In the hip of a hospital robot, 2 kg of medicines ride in a container fixed to the flat rear face of a 40 mm wide mast, whose central slot takes M6 screws. The container goes in from behind through an opening 94 mm high and about 112 mm wide, and a curved door then shuts over it, its inner face about 100 mm from the mast in the middle and 95 mm at the container's sides. The door's finger scoop reaches further in, to 86 mm from the mast, between 27 and 61 mm above the container's underside and, seen from behind, from 37 mm left to 13 mm right of the middle. The underside lies 3 mm above the opening's lower edge and 0.6 mm above a ledge there, which leaves 91.6 mm of the height free. Nothing may fall out when the door is opened or slip past the mouth when it is shut, and the inside is wiped with disinfectant; three are needed a year.

Wiping rules out seams and sharp inner corners, and the mouth has to follow a curved door. Sintered PA12 gives both in one piece without a mould, and paint seals its porous surface.

The tub is 110 x 88 mm outside with 3 mm walls, so it passes the opening. The long inner corners have a 5 mm radius and the edge round the back wall 3 mm. Its mouth is cut to the door's inner curve with a gap of 1 mm, too small for a tablet or an ampoule. Across the lower mouth stands a lip, 22 mm high from the underside and 5 mm below the door's scoop. It rises only 19 mm above the floor, so packs stacked higher can still fall out when the door opens, and the scoop leaves no room for a lip that would hold them. All packs must therefore ride in a closed pouch that stands on the floor, at most 100 mm wide, 60 mm high and 75 mm deep: it passes through the 63 mm above the lip, stays clear of the scoop and is stopped by the lip. With other packs under it, it could slide out over the lip. Such a pouch holds 0.45 l, and the whole tub about 0.8 l. Packed medicines seldom weigh more than 1 kg per litre, so the 2 kg don't fit: a run takes about 0.45 kg. No other container within this brief would take them: the whole room between mast and door behind the opening, 112 x 91.6 x 100 mm, is only 1.03 l. The need of 2 kg is therefore missed, and the choice is the lead engineer's. Either the hip, its opening and the door are redrawn round a container whose pouch holds at least 2 l, say 180 mm wide, 150 mm high and 75 mm deep, or this tub stays and 2 kg take five runs. With the same lip, play and walls, that pouch needs a tub 178 mm high, 90 mm more than now. The hip is only 123 mm high, so the skirt below it or the torso above it must then give way too. The corner behind the lip stays square and wants care in wiping.

Two M6 screws pass the back wall, 37 and 69 mm above the underside, so a driver reaches them over the lip. With 20 N acting about 50 mm from the mast, the moment is 1 N m. Over the 32 mm between the screws that is some 30 N.

The model, in FreeCAD:

```python
"""Medicine box. A seamless tub. Its mouth follows the shut door, and a lip holds back what lies low when the door is open.

x runs from the mast toward the door, and z up from the ground under the robot. The mast's rear face lies at x = 25, the tub's middle at y = 0 and its underside at z = 687.
"""

import math
import FreeCAD as App
import Part
from FreeCAD import Vector

HIP_Z = 670
WAIST_Z = 793
HIP_ROWS = [(670, -128, 125, -160, 160, 2.3), (700, -128, 130, -165, 165, 2.3), (740, -123, 131, -163, 163, 2.3), (793, -110, 122, -150, 150, 2.3)]
FLANGE_T = 4
MAST_X = 5
MAST_W = 40  # 40 x 40 profile, slot 8
MAST_BACK = MAST_X + MAST_W / 2
BOX_T = 3
BOX_W = 110
BOX_H = 88
BOX_R = 8
BOX_LIP = 22
BOX_GAP = 1  # from the box to the shut door
BOX_Z = 731
BOX_SCREW_Z = (724, 756)  # above the lip
DOOR_T = 6
DOOR_X = 93
CLEARANCE = {2.5: 2.9, 3: 3.4, 4: 4.5, 5: 5.5, 6: 6.6, 8: 9}


def faired(rows):
    """A smooth curve through a table's rows. Gives the row at a share (0 to 1) of its length."""
    steps = [math.dist(a, b) for a, b in zip(rows, rows[1:])]
    run = [0]
    for step in steps:
        run.append(run[-1] + step)
    bends = []
    for column in zip(*rows):
        upper, bend = [0], [0]
        for k in range(1, len(rows) - 1):
            pivot = 2 * (steps[k - 1] + steps[k]) - steps[k - 1] * upper[-1]
            kink = (column[k + 1] - column[k]) / steps[k] - (column[k] - column[k - 1]) / steps[k - 1]
            upper.append(steps[k] / pivot)
            bend.append((6 * kink - steps[k - 1] * bend[-1]) / pivot)
        bend.append(0)
        for k in range(len(rows) - 2, 0, -1):
            bend[k] -= upper[k] * bend[k + 1]
        bends.append(bend)

    def row(share):
        along = share * run[-1]
        k = min(max(sum(r <= along for r in run) - 1, 0), len(steps) - 1)
        b = (along - run[k]) / steps[k]
        a = 1 - b
        return [a * p + b * q + ((a ** 3 - a) * m[k] + (b ** 3 - b) * m[k + 1]) * steps[k] ** 2 / 6 for p, q, m in zip(rows[k], rows[k + 1], bends)]
    return row


def crossing(inside, near, far):
    """Where, between near and far, the test stops being true."""
    for _ in range(26):
        middle = (near + far) / 2
        near, far = (middle, far) if inside(middle) else (near, middle)
    return near


def by_height(rows):
    """The same curve, asked by z."""
    row = faired(rows)
    return lambda z: row(crossing(lambda share: row(share)[0] < z, -0.02, 1.02))[1:]


hip_at = by_height(HIP_ROWS)


def levels(low, high, count):
    return [low + (high - low) * k / (count - 1) for k in range(count)]


def polar(radius, degrees):
    return radius * math.cos(math.radians(degrees)), radius * math.sin(math.radians(degrees))


def oval_radius(a, b, fullness, degrees):
    c, s = polar(1, degrees)
    return (abs(c / a) ** fullness + abs(s / b) ** fullness) ** (-1 / fullness)


def oval(x0, x1, y0, y1, fullness, count=36):
    """Points round an oval, from its back anticlockwise."""
    spots = [polar(oval_radius(1, 1, fullness, 360 * k / count), 360 * k / count) for k in range(count)]
    return [((x0 + x1 + u * (x1 - x0)) / 2, (y0 + y1 + v * (y1 - y0)) / 2) for u, v in spots]


def inset(outline, z, wall):
    """An outline moved in by a wall that is measured square to the sloping skin."""
    ring, above, out = outline(z), outline(z + 0.5), []
    for k, (x, y) in enumerate(ring):
        (x0, y0), (x1, y1) = ring[k - 1], ring[(k + 1) % len(ring)]
        span = math.hypot(x1 - x0, y1 - y0)
        nx, ny = (y0 - y1) / span, (x1 - x0) / span
        slope = 2 * ((above[k][0] - x) * nx + (above[k][1] - y) * ny)
        out.append((x + nx * wall * math.hypot(1, slope), y + ny * wall * math.hypot(1, slope)))
    return out


def closed_curve(points):
    curve = Part.BSplineCurve()
    curve.interpolate(Points=points, PeriodicFlag=True, Parameters=[float(k) for k in range(len(points) + 1)])
    curve.setOrigin(len(points) // 2 + 1)  # the seam lies on the side away from the box
    return Part.Wire([curve.toShape()])


def section(outline, z, wall):
    return closed_curve([Vector(x, y, z) for x, y in inset(outline, z, wall)])


def hip_outline(z):
    return oval(*hip_at(z))


AFT = Vector(1, 0, 0)
FAR = 400


def hip_body(wall):
    heights = levels(HIP_Z + FLANGE_T, WAIST_Z - FLANGE_T, 7)
    return Part.makeLoft([section(hip_outline, z, wall) for z in heights], True, False, False, 8)


def rounded_bar(x, width, height, radius):
    """A bar with rounded long edges that runs aft from x."""
    bar = Part.makeBox(FAR, width, height, Vector(x, -width / 2, BOX_Z - height / 2))
    return bar.makeFillet(radius, [e for e in bar.Edges if abs(e.Length - FAR) < 0.01])


low = BOX_Z - BOX_H / 2
room = rounded_bar(MAST_BACK + BOX_T, BOX_W - 2 * BOX_T, BOX_H - 2 * BOX_T, BOX_R - BOX_T)
room = room.makeFillet(BOX_T, [e for e in room.Edges if e.CenterOfMass.x < MAST_BACK + BOX_T + 0.01])
lip = Part.makeBox(FAR - DOOR_X, 2 * BOX_W, BOX_LIP, Vector(DOOR_X, -BOX_W, low))
room = room.cut(lip.cut(hip_body(DOOR_T + BOX_GAP + BOX_T)))

box = rounded_bar(MAST_BACK, BOX_W, BOX_H, BOX_R)
box = box.common(hip_body(DOOR_T + BOX_GAP))
box = box.cut(room)
for z in BOX_SCREW_Z:
    box = box.cut(Part.makeCylinder(CLEARANCE[6] / 2, BOX_T, Vector(MAST_BACK, 0, z), AFT))

result = box
Part.show(result)
```
